- Seals a small cast cover on top of a robot's forearm, where four air tubes and a signal lead come out.
- Datum: a point on the forearm's machined pad; y runs toward the wrist.
- Pad: 48 mm wide, from y = -36 to +51. Its opening is 32 mm wide, from y = -20 to +28.
- Cover: 46 mm wide and 70 long, centred on the datum, with walls 4 mm thick at the sides and back and 7.5 at the front, and a boss 15 mm across round the rear screw. Its rear corners are rounded to 9 mm. Two feet, 11 mm wide, reach forward to y = 49.5.
- M4 screws at (0, -29) and (±16, 44).
- Gap when closed: 0.8 mm.
- Slight suction inside; cleanroom air outside.
- 300 a year.

With a 0.8 mm gap, 1 mm NBR sheet is squeezed by a fifth, enough to follow a milled pad and a milled cover. The shape is flat, so I have it cut by laser from sheet; 300 a year don't call for a die.

The outline is 45 × 69 mm, half a millimetre inside the cover, so no rubber shows, except at the two rear corners. There the cover's radius is 9 mm and the gasket's only 4, and 1.4 mm of rubber sticks out; these two corners must be redrawn with a radius of 8.5 mm. Two ears, 10 mm wide, follow the cover's feet, which keeps the feet level with the rest when their screws are tightened.

The window is 36 × 46 mm. That leaves 4.5 mm of rubber at the sides, of which the walls squeeze 3.5 mm, and 7.5 mm at the front, of which 6.5 mm is squeezed between wall and pad. Behind, the land widens to 15.5 mm and takes in the rear screw; there the wall squeezes the outer 3.5 mm, and the boss the rubber round the screw. All three screw holes are 4.5 mm and lie in solid rubber, outside the window.

The model, in build123d:

```python
"""Outlet gasket."""

import math
from functools import cache
from build123d import *

LEAD_IN = 0.5
GASKET = 1
PITCH = {3: 0.5, 4: 0.7, 5: 0.8, 6: 1, 8: 1.25, 12: 1}  # by thread size; M12 is the fine M12 x 1
CLEARANCE = {3: 3.4, 4: 4.5, 5: 5.5, 6: 6.6, 8: 9}
OUTLET_LEN = 70
OUTLET_HALF = 23
OUTLET_SCREWS = [(0, -29), (-16, 44), (16, 44)]
PAD_CORNER = 6.5


def cut_section(cut):
    """Half the section of a round feature: (radius, height) from its top to its floor."""
    top, floor = cut.rise, -cut.depth
    if cut.kind == "ring":
        return [(cut.d[1] / 2, top), (cut.d[0] / 2, top), (cut.d[0] / 2, floor), (cut.d[1] / 2, floor)]
    r = cut.d / 2
    if cut.kind == "seat":
        return [(0, 0), (r + LEAD_IN, 0), (r, -LEAD_IN), (r, floor), (0, floor)]
    if cut.kind == "tap":
        core, end = (cut.d - PITCH[cut.d]) / 2, floor - 3 * PITCH[cut.d]
        return [(0, top), (r, top), (r, floor), (core, floor), (core, end), (0, end - core * math.tan(math.radians(20)))]
    return [(0, top), (r, top), (r, floor), (0, floor - 0.6 * r * (cut.kind == "dimple"))]


def machine(cuts):
    """Takes the features out of the part that is being built."""
    for cut in cuts:
        with Locations(cut.plane), Locations(*cut.spots):
            if cut.kind in ("face", "flat"):
                Box(*cut.d, cut.rise + 1, align=ON_PLANE, mode=Mode.SUBTRACT)
            elif cut.kind == "pad":
                add(block(*((-size / 2, size / 2) for size in cut.d), (0, cut.rise), PAD_CORNER), mode=Mode.SUBTRACT)
            else:
                add(revolved(tuple(cut_section(cut))), mode=Mode.SUBTRACT)


ON_PLANE = (Align.CENTER, Align.CENTER, Align.MIN)


def chamfered(profile):
    """A profile of (radius, z), where a third number is a chamfer at that corner."""
    points = []
    for before, (r, z, *size), after in zip([profile[-1], *profile], profile, [*profile[1:], profile[0]]):
        ways = [Vector(p[0] - r, p[1] - z).normalized() for p in (before, after)]
        points += [(r + way.X * size[0], z + way.Y * size[0]) for way in ways] if size else [(r, z)]
    return points


@cache
def revolved(profile):
    with BuildPart() as body:
        with BuildSketch(Plane.XZ):
            Polygon(*chamfered(profile), align=None)
        revolve(axis=Axis.Z)
    return body.part


def block(x, y, z, corner=0, along=Axis.Z):
    """A block between two values of each coordinate, with the edges along one axis rounded."""
    with BuildPart() as body:
        with Locations([(sum(x) / 2, sum(y) / 2, sum(z) / 2)]):
            Box(*(abs(b - a) for a, b in (x, y, z)))
        if corner:
            fillet(body.edges().filter_by(along) if along else body.edges(), corner)
    return body.part


def holes(spots, d):
    with Locations(*spots):
        Circle(d / 2, mode=Mode.SUBTRACT)


def outlet_gasket_flat():
    with BuildSketch() as sketch:
        RectangleRounded(2 * OUTLET_HALF - 1, OUTLET_LEN - 1, 4)
        with Locations(*[(x, y - 6) for x, y in OUTLET_SCREWS[1:]]):
            RectangleRounded(10, 22, 4.5)
        with Locations((0, 4)):
            RectangleRounded(2 * OUTLET_HALF - 10, 46, 4, mode=Mode.SUBTRACT)
        holes(OUTLET_SCREWS, CLEARANCE[4])
    return sketch.sketch


sketch = outlet_gasket_flat()
thickness = GASKET
cuts = ()

with BuildPart() as piece:
    extrude(sketch, thickness)
    machine(cuts)

result = piece.part
```
